Two angular contact bearings carry the thrust of a ball screw. Please design the piece that clamps their outer rings in the housing.

Take the rear face of the outer rings as datum. The rings are 32 mm outside and stand 0.6 mm proud of the housing floor around them. That floor lies in a 48 mm bore and has four M4 threads, 10 mm deep, on a 40 mm circle. An 18 mm spacer turns with the screw through the middle. The next part begins 8.5 mm behind the datum, and screw heads must fit in front of it.

A push of 2,150 N at peak tries to drive the rings out, and they must not lift. Greasy, indoors, 600 a year.

The clamp has to bridge from the screws at 20 mm radius to the rings at 16 mm, so it works in bending. I turn a plain ring, 47.5 mm outside, 26 mm inside and 4 mm thick, and drill four 4.5 mm holes. With 4 mm screw heads it takes 8 of the 8.5 mm available.

At 1.2 N m each M4 screw pulls 1.2 / (0.2 x 0.004) = 1,500 N. Four give 6,000 N, well above the peak push.

The lever to the ring's chamfered edge is 4.3 mm, so the moment is 6,000 x 4.3 / 2π = 4,100 N mm. The section through a hole has 6.25 x 4² / 6 = 16.7 mm³: about 245 MPa, or 335 MPa with the whole push added. Plain C45 would have little left, hence 42CrMo4, blackened. The 26 mm bore clears the spacer by 4 mm all round.

CAD program (FreeCAD, mm):

```python
"""Retainer. Clamps the outer rings, which stand 0.6 mm proud of the floor; its screws take 1.2 N m and thread lock."""

import FreeCAD as App
import Part
from FreeCAD import Vector
import math

LEAD_IN = 0.3
CLEAR = {3: 3.4, 4: 4.5, 5: 5.5, 8: 9}
SHOULDER_D = 26
RETAINER = (SHOULDER_D, 47.5, 4)
RETAINER_CIRCLE = 40


def on_circle(d, angles):
    return [Vector(d / 2 * math.cos(math.radians(a)), d / 2 * math.sin(math.radians(a)), 0) for a in angles]


RETAINER_HOLES = on_circle(RETAINER_CIRCLE, range(0, 360, 90))


def ring(inside, outside, length, edge):
    disc = Part.makeCylinder(outside / 2, length)
    rims = [e for e in disc.Edges if isinstance(e.Curve, Part.Circle)]
    disc = disc.makeChamfer(edge, rims)
    return disc.cut(Part.makeCylinder(inside / 2, length))


holes = [Part.makeCylinder(CLEAR[4] / 2, RETAINER[2], p) for p in RETAINER_HOLES]

result = ring(*RETAINER, LEAD_IN).cut(holes)
Part.show(result)
```
